- Cross member of a lifting boom; one closes the front of its frame, one the rear. 300 a year.
- Datum: the boom's middle plane.
- Side rails, 60 mm square, butt against it at 560 to 620 mm on each side.
- The front one carries hinge plates for nose and lift cylinders, on each side two of 10 mm with a gap of 22 mm, centred at 600 mm. The rear one carries the pivot eyes, also at 600 mm.
- Sloping round tubes of 48 mm meet it at 520 mm on each side.
- Worst load, at the rear, from each round tube: 13 kN along the machine, 6.4 kN toward the middle and 2.6 kN upward.
- Works outdoors; the ends stay accessible.

Each round tube pulls 70 mm inboard of the rail that holds the beam. Along the machine that makes 13 × 0.07 = 0.91 kN m, and upward 0.18 kN m. Square tube of 60 × 60 × 5 has a section modulus of about 17,600 mm³, so the two bend it to about 62 MPa. The inward push adds 6 MPa. S355 leaves room for shocks from a swinging load.

The 60 mm size matches the rails. Its corners have a radius of 7.5 mm, which leaves a flat of 45 mm. The rails' upper and lower walls land on the rounding, and the weld must fill the groove there. The 48 mm tubes pass the flat by up to 4 mm at each edge, where the gap stays under 1 mm and a fillet bridges it.

It is sawn square to 1,260 mm, which reaches 10 mm past the outer side of each rail. The hinge plates need that: the outer one ends at 621 mm, so a beam of 1,240 mm, flush with the rails, would stop 1 mm short of its outer face and give the outside fillet weld no ledge. At 1,260 mm the ledge is 9 mm. It has no holes, so the same piece fits front and rear. The open ends take plugs.

The model, in build123d:

```python
"""Boom beam, drawn along X from one end; the boom's middle plane lies at x = 630."""

import math
from collections import namedtuple
from build123d import *

BOOM_TUBE = (60, 60, 5)
BOOM_X = 630  # half the length; leaves a ledge of 9 for the weld outside the outer hinge plate
X, Y, Z = Vector(1, 0, 0), Vector(0, 1, 0), Vector(0, 0, 1)


def at(point, z=Z, x=None):
    """A place with its own z, and x as near to the given way as that allows."""
    z = Vector(z).normalized()
    x = Vector(x or (Y if abs(z.X) > 0.9 else X))
    return Location(Plane(point, x - z * x.dot(z), z))


def spot(place, *point):
    return (place * Pos(*point)).position


def way(place, direction):
    return spot(place, *direction) - place.position


Member = namedtuple("Member", "section long start end place")


def member(section, a, b, up=Z, start=None, end=None):
    """A sawn length from a to b. start and end are the normals of its cuts, if these aren't square."""
    along = (Vector(b) - Vector(a)).normalized()
    place = at(a, Vector(up) - along * along.dot(Vector(up)), along)
    cuts = [way(place.inverse(), Vector(n or along).normalized()) for n in (start, end)]
    return Member(section, (Vector(b) - Vector(a)).length, *(n * math.copysign(1, n.X) for n in cuts), place)


def section(stock, plane=Plane.YZ):
    w, h, wall = stock
    with BuildSketch(plane) as sketch:
        if h is None:
            Circle(w / 2)
            if wall:
                Circle(w / 2 - wall, mode=Mode.SUBTRACT)
        elif wall:
            RectangleRounded(w, h, 1.5 * wall)
            RectangleRounded(w - 2 * wall, h - 2 * wall, 0.5 * wall, mode=Mode.SUBTRACT)
        else:
            Rectangle(w, h)
    return sketch.sketch


def sawn(m):
    """A length of stock along X with both its cuts."""
    spare = 3 * m.section[0]
    extrude(section(m.section, Plane.YZ.offset(-spare)), m.long + 2 * spare, dir=X)
    split(bisect_by=Plane((0, 0, 0), z_dir=m.start), keep=Keep.TOP)
    split(bisect_by=Plane((m.long, 0, 0), z_dir=m.end), keep=Keep.BOTTOM)


BOOM_BEAM = member(BOOM_TUBE, (-BOOM_X, 0, 0), (BOOM_X, 0, 0))

with BuildPart() as beam:
    sawn(BOOM_BEAM)

result = beam.part
```
